Under a small service door in a welded tube frame, a sloping brace ties a short door post to a corner post. The corner needs stiffening, and the gap between door and brace must be closed against hands and splashes. The datum is the point where the door post's side meets the brace's top.

- Door post: vertical side at 0 mm.
- Corner post: vertical side 255 mm away.
- Brace: its top falls 35° from the datum toward the corner post.
- Door: its lower edge is level, 50 mm above the datum, and must swing freely.
- Load: 500 N sideways on the door post, from a hose tugged by hand. It acts up to 160 mm above the datum, where the hose's upper guide roller is fixed to the post.
- It joins the two posts for good. Outdoors; one per frame, 60 a year.

One flat plate does both jobs. A small triangle in the corner would stiffen the joint but leave the gap open, so the plate fills the whole space.

Its lower edge follows the brace and drops 179 mm over the 255 mm run. The top edge is level at 47 mm, which leaves 3 mm under the door. That makes the sides 47 mm high at the door post and 226 mm at the corner post.

S235 at 4 mm is easy to weld to tube. Even if the short 47 mm side took the whole 500 N alone, with no help from the brace or the post's upper end, it would hold. The force acts 136.5 mm above the middle of that side, which gives 500 × 136.5 / (4 × 47² / 6) = 46 MPa in bending. With 3 MPa of direct stress that makes 49 MPa, against a yield strength of 235 MPa. The outline is laser cut with straight edges and needs no bends or holes.

The part in CadQuery (millimetres):

```python
"""Gusset."""

import math
import cadquery as cq

WIDTH = 2000
TUBE = 60
LIGHT_TUBE = 40
INNER_X = WIDTH / 2 - TUBE
DOOR_POST_X, BRACE_Z, BRACE_ANGLE, GUSSET_T = 665, 1190, 35, 4
DOOR_SILL_Z = 1272
tan = lambda angle: math.tan(math.radians(angle))
cos = lambda angle: math.cos(math.radians(angle))

BRACE_RUN = INNER_X - DOOR_POST_X - LIGHT_TUBE / 2
BRACE_TOP_Z = BRACE_Z - LIGHT_TUBE / 2 * tan(BRACE_ANGLE) + LIGHT_TUBE / cos(BRACE_ANGLE)

top = DOOR_SILL_Z - BRACE_TOP_Z
gusset = (
    cq.Workplane("XY")
    .polyline([(0, 0), (BRACE_RUN, -BRACE_RUN * tan(BRACE_ANGLE)), (BRACE_RUN, top), (0, top)])
    .close()
    .extrude(GUSSET_T)
)

result = gusset
```
